- Drives the outermost of three concentric shafts in a robot's forearm, and carries that shaft's rear end.
- Datum: the wheel's rear face; lengths run forward. The next wheel turns 2 mm behind it.
- Pinion: 28 teeth, module 2, 16 mm wide from the datum, 84 mm off the axis. Ratio 2:1.
- Shaft: 45 mm outside, starting at 15 mm, with a seat for an 8 mm key.
- Housing bearing 60 × 95 × 18, from 27 to 45 mm. It must locate the shaft lengthwise.
- A fixed ring behind that bearing, with an 87 mm bore, and its screw heads take up 18 to 27 mm.
- The middle shaft's bearing, 30 × 55 × 13, needs a seat here, flush with the datum.
- Torque 26 N m, peak 52; 2,000 rpm; greased.
- 500 a year.

One piece does three jobs here, so gear and both bearings share one axis. The teeth, 56 of module 2, fill the first 16 mm. Then the hub drops to 68 mm and passes through the fixed ring with 9.5 mm all round.

At 27 mm a shoulder meets the housing bearing. Its 60 mm seat runs on to the end at 52 mm, and a circlip in a groove at 45 mm holds the bearing's inner ring against the shoulder. That locates the shaft. The rear face has a 55 mm recess, 13 deep, for the middle shaft's bearing.

The 45 mm bore is 0.05 under the shaft, because nothing else holds the wheel along it. A broached keyway takes the torque. Tooth force at the peak is 52 / 0.056 = 930 N, light for 16MnCr5.

The part is turned, broached, hobbed and case-hardened. The two bearing seats and the bore are ground last, as hardening moves them.

The part in build123d (millimetres):

```python
"""J4 wheel."""

import math
from types import SimpleNamespace as Sizes
from build123d import *

WAYS = {"+X": (1, 0, 0), "-X": (-1, 0, 0), "+Y": (0, 1, 0), "-Y": (0, -1, 0), "+Z": (0, 0, 1), "-Z": (0, 0, -1)}


def facing(way, x=0, y=0, z=0, turn=0):
    """The plane through a point that looks along an axis, turned about it."""
    normal = Vector(WAYS[way])
    across = Vector(WAYS["+Y" if "X" in way else "+X"]).rotate(Axis((0, 0, 0), normal), turn)
    return Plane((x, y, z), across, normal)


def polar(radius, angle):
    return radius * math.cos(math.radians(angle)), radius * math.sin(math.radians(angle))


def corners(u, v):
    return [(u, v), (-u, v), (-u, -v), (u, -v)]


ELBOW_OFFSET = 225
FOREARM = 1730
TIGHT = 0.02  # interference of a light press fit, which only centres
SLIP = 0.02  # a bearing's ring slides in a seat that is so much larger
HEAVY = 0.05  # interference of a wheel or bush that nothing else holds along its seat
KEY_TOP = {5: 2, 8: 2.2, 10: 3}  # DIN 6885: how far a key of each width stands out of its shaft
ELBOW_GEARS = Sizes(module=2, small=28, large=56, width=16)
BACKLASH = 0.12
GEAR_FLOOR = -70
GEAR_X = {"J4": -95, "J5": -113, "J6": -131}  # rear faces of the spur pairs
SPOT = 2
BEARINGS = {"6003": (17, 35, 10), "6006": (30, 55, 13), "6012": (60, 95, 18), "6406": (30, 90, 23)}
HOUSED = {name: outside + (-TIGHT if name == "6006" else SLIP) for name, (_, outside, _) in BEARINGS.items()}  # bores for their outer rings: one ring of each is tight, the other slides
HUB_FACE = facing("-X", GEAR_FLOOR + SPOT, 0, ELBOW_OFFSET)
ROLL_END = 1440
PINION_TOE = 36
SMALL_TOE = 18
SHAFTS = {"J4": Sizes(d=45, bore=37.4, start=-80, end=ROLL_END - 16, key="Key 8x5x25"),
          "J5": Sizes(d=30, bore=21.4, start=GEAR_X["J5"] + 1, end=FOREARM - PINION_TOE - 1, key="Key 8x5x14"),
          "J6": Sizes(d=15, bore=0, start=GEAR_X["J6"] + 0.5, end=FOREARM - SMALL_TOE, key="Key 5x5x16")}
J4_WHEEL_L = 52
J4_SHOULDER = HUB_FACE.origin.X - GEAR_X["J4"]
CIRCLIP = Sizes(groove=57, outside=70, thick=2, wide=2.15, z=J4_SHOULDER + BEARINGS["6012"][2])  # DIN 471


def outline(points):
    """A face from its corners. A third number rounds that corner, or chamfers it if negative."""
    with BuildSketch() as sketch:
        with BuildLine():
            Polyline([p[:2] for p in points], close=True)
        make_face()
        for u, v, size in (p for p in points if len(p) == 3):
            corner = sketch.vertices().sort_by_distance((u, v, 0))[0]
            fillet(corner, size) if size > 0 else chamfer(corner, -size)
    face = sketch.face()
    return face if face.normal_at().Z > 0 else -face


def turned(profile, plane=Plane.XY):
    """A profile of (radius, height) revolved about a plane's normal."""
    return Solid.revolve(plane.location * (Plane.XZ * outline(profile)), 360, Axis(plane.origin, plane.z_dir))


def slab(face, plane, start, end):
    """A face extruded between two heights over a plane."""
    return Solid.extrude(plane.offset(start) * face, plane.z_dir * (end - start))


def sleeve(bore, outside, start, end, edge=0):
    """The profile of a plain ring, with chamfered edges if asked."""
    return [(*p, -edge) if edge else p for p in ((bore / 2, start), (outside / 2, start), (outside / 2, end), (bore / 2, end))]


def oblong(length, width, radius=0, at=(0, 0)):
    return outline([(at[0] + u, at[1] + v, radius) if radius else (at[0] + u, at[1] + v) for u, v in corners(length / 2, width / 2)])


def remove(*solids):
    for solid in solids:
        add(solid, mode=Mode.SUBTRACT)


def keyway(bore, width, start, end):
    """A hub's keyway, toward +x."""
    top = bore / 2 + KEY_TOP[width] + 0.2
    return slab(oblong(top, width, at=(top / 2, 0)), Plane.XY, start, end)


def spur_outline(module, teeth):
    """Involute teeth of 20 degrees, one of them on +x."""
    pitch, pressure = module * teeth / 2, math.radians(20)
    base, tip, root = pitch * math.cos(pressure), pitch + module, pitch - 1.25 * module

    def half(radius):
        roll = math.acos(min(base / radius, 1))
        return math.degrees((math.pi * module - 2 * BACKLASH) / (4 * pitch) + math.tan(pressure) - pressure - math.tan(roll) + roll)

    low = max(base, pitch - 0.95 * module)
    foot = half(low) + math.degrees(0.16 * module / root)
    edges = []
    for middle in (k * 360 / teeth for k in range(teeth)):
        for side in (-1, 1):
            edges.append(Edge.make_line(polar(root, middle + side * foot), polar(low, middle + side * half(low))))
            edges.append(Edge.make_three_point_arc(*(polar(r, middle + side * half(r)) for r in (low, pitch, tip))))
        edges.append(Edge.make_three_point_arc(*(polar(tip, middle + k * half(tip)) for k in (-1, 0, 1))))
        edges.append(Edge.make_three_point_arc(*(polar(root, middle + a) for a in (foot, 180 / teeth, 360 / teeth - foot))))
    face = Face(Wire(edges))
    return face if face.normal_at().Z > 0 else -face


def j4_wheel_profile(stock=0):
    """Its hub runs in the elbow's bearing, and its rear recess holds the middle shaft's. Stock stays on the three seats until they are ground."""
    tip, bore, race, wide = ELBOW_GEARS.module * (ELBOW_GEARS.large / 2 + 1), (SHAFTS["J4"].d - HEAVY) / 2, HOUSED["6006"], BEARINGS["6006"][2]
    seat, shoulder = BEARINGS["6012"][0] / 2 + 0.005, J4_SHOULDER
    return [(race / 2 - stock, 0, -0.5 - stock), (tip, 0), (tip, ELBOW_GEARS.width), (34, ELBOW_GEARS.width), (34, shoulder), (seat + stock, shoulder),
            (seat + stock, J4_WHEEL_L, -1 - stock), (bore - stock, J4_WHEEL_L, -0.5 - stock), (bore - stock, wide), (race / 2 - stock, wide)]


with BuildPart() as wheel:
    revolve(Plane.XZ * outline([(r + 1, *rest) if r > 50 else (r, *rest) for r, *rest in j4_wheel_profile()]), Axis.Z)
    extrude(spur_outline(ELBOW_GEARS.module, ELBOW_GEARS.large), J4_WHEEL_L, mode=Mode.INTERSECT)
    remove(keyway(SHAFTS["J4"].d, 8, 0, J4_WHEEL_L), turned(sleeve(CIRCLIP.groove, CIRCLIP.outside, CIRCLIP.z, CIRCLIP.z + CIRCLIP.wide)))

result = wheel.part
```
